Design the piece that carries a track unit on the side of a demolition robot's tub. Two sit on each side of the machine, 240 a year in all.

Heights are above the floor, and widths are from the machine's middle plane. The tub's wall is 6 mm mild steel with its outer face at 163 and its lower edge at height 125. The track unit's wall is 8 mm thick and its inner face must stand at 188. It has two 13.5 mm holes for each of your pieces, one above the other at heights 150 and 232, and it reaches from 105 to 278. M12 bolts go in from the track's side, where there is no access to a nut behind. The unit must come off for repair.

Worst load: the machine tips on to one track, whose middle is at 235, with its whole 8.2 kN. Assume that two of these pieces take it alone. Mud and water get everywhere.

The gap between the two walls is 188 - 163 = 25 mm, so the piece is a solid block of 25 mm plate. It is welded to the tub and tapped M12 right through, because nobody can hold a nut behind it. An M12 x 30 bolt through the 8 mm wall still has 22 mm of thread.

The track's load acts 47 mm outside the joint: 8.2 x 47 = 385 N m. It pulls on the lower bolts, which stand 102 mm from the block's top edge. Shared by two blocks, that is 1.9 kN a bolt, little for an M12.

The block is 60 x 122 mm. That leaves 20 mm from each hole's centre to the ends, and a long run of weld round the edge. The corners have a 10 mm radius, so the weld goes round without a stop.

S235 welds well to the tub's wall. The block is laser-cut, then drilled and tapped while it is still loose and easy to clamp.

CAD program (FreeCAD, mm):

```python
"""Track pad. x runs along the machine from the block's middle, y is the height above the floor, and z goes through the block from wall to wall; either face may lie on the tub."""

import FreeCAD as App
import Part
from FreeCAD import Vector

PAD_ZS = (150, 232)
PAD_SIZE = (60, 122, 25)

pad = Part.makeBox(*PAD_SIZE, Vector(-PAD_SIZE[0] / 2, sum(PAD_ZS) / 2 - PAD_SIZE[1] / 2, 0))
pad = pad.makeFillet(10, [e for e in pad.Edges if e.BoundBox.ZLength > 1])
for z in PAD_ZS:
    pad = pad.cut(Part.makeCylinder(12 / 2, PAD_SIZE[2] + 2, Vector(0, z, -1)))

result = pad
Part.show(result)
```
